A tool changer arm must be clamped on a plain 40 h8 shaft at any angle. Design the ring that closes on the shaft. Heights are above the arm's front face; the shaft enters from the back, at −37.

- It works inside a slit outer ring, whose tapered bore is 50.53 mm across at height 27 and narrows by 4° a side to 41.65 mm at −36.5.
- The outer ring's flange is 74 mm across with its face at height 27. It has eight M6 threads, 9 mm deep, on a 62 mm circle.
- Screws may be tightened to 6 N m each, because the arm is aluminium.
- Neighbouring housings come within 42.7 mm of the shaft's axis, and their feet, up to height 9, within 33.2 mm; height is limited to 66 mm.
- It must carry 100 N m by friction, with a margin of at least two.
- A fitter must be able to free it without a puller.
- 200 a year.

Friction alone must carry the torque, so the ring multiplies the screws' pull with a 4° taper. Eight screws at 6 N m give about 44 kN. With friction of 0.12 that becomes 44,000 / (tan 10.8° + 0.12) × 0.12 × 0.02 m = 340 N m, against 100 needed; the slip torque is still to be tested.

The 40 mm bore is 69 mm long between its lead-ins. A 1 mm slit through one side lets the ring close, and it lies midway between two screws. Hand tight, the 7 mm flange stands 3 mm off the outer ring, enough for the draw of tightening. The sleeve then ends 3 mm inside the arm's back.

A 4° taper does not release itself. Four tapped M6 holes in the flange let the fitter use clamp screws as jacks.

It is turned from tempered 42CrMo4 hollow bar and slit last. The sleeve thins to 0.6 mm at the tip, where a slim lead-in guides the shaft.

CAD program (OpenSCAD, mm):

```openscad
// Clamp inner ring. Closes on the 40 h8 shaft; its bore is 40 H7.
// Z is zero at the flange's underside, 30 above the arm's front face when hand tight.
// OUTER_Z and INNER_Z count from the middle of the arm's thickness.

$fn = 180;

LEAD = 0.4;
BODY_T = 37;
FACE = BODY_T / 2;
SHAFT_D = 40;
CLAMP_D = 74;
CLAMP_PCD = 62;
CLAMP_CHAMFER = 0.5;
COLLAR_L = 18;
OUTER_FLANGE_T = 9;
INNER_FLANGE_T = 7;
DRAW_GAP = 3;  // hand tight; tightening takes up to 1.8 of it
OUTER_Z = FACE + COLLAR_L;
INNER_Z = OUTER_Z + OUTER_FLANGE_T + DRAW_GAP;
INNER_SUNK = 3;
INNER_L = INNER_Z + FACE - INNER_SUNK;
CONE_TIP_D = 42;
CONE_ANGLE = 4;
SHAFT_LEAD_L = 1.5;  // the shaft enters at the sleeve's tip
CONE_SLOPE = 2 * tan(CONE_ANGLE);
CONE_ROOT_D = CONE_TIP_D + CONE_SLOPE * INNER_L;
CLAMP_M = 6;
CLAMP_CLEAR = 6.6;
CLAMP_SCREWS = 8;
JACKS = 4;
SLIT_W = 1;
eps = 0.1;

module circle_of(radius, count, start = 0) {
    for (i = [0 : count - 1])
        rotate([0, 0, start + 360 * i / count])
            translate([radius, 0, 0])
                children();
}

module flange_hole(d) {
    translate([0, 0, -eps])
        cylinder(d = d, h = INNER_FLANGE_T + 2 * eps);
}

module slit() {
    translate([0, -SLIT_W / 2, -INNER_L - eps])
        cube([CLAMP_D, SLIT_W, INNER_L + INNER_FLANGE_T + 2 * eps]);
}

bore = SHAFT_D / 2;
rim = CLAMP_D / 2;
top = INNER_FLANGE_T;
c = CLAMP_CHAMFER;

difference() {
    rotate_extrude()
        polygon([
            [bore, SHAFT_LEAD_L - INNER_L],
            [bore + LEAD, -INNER_L],
            [CONE_TIP_D / 2, -INNER_L],
            [CONE_ROOT_D / 2, 0],
            [rim, 0],
            [rim, top - c],
            [rim - c, top],
            [bore + c, top],
            [bore, top - c]
        ]);
    circle_of(CLAMP_PCD / 2, CLAMP_SCREWS, 180 / CLAMP_SCREWS)
        flange_hole(CLAMP_CLEAR);
    circle_of(CLAMP_PCD / 2, JACKS, 180 / JACKS)
        flange_hole(CLAMP_M);
    slit();
}
```
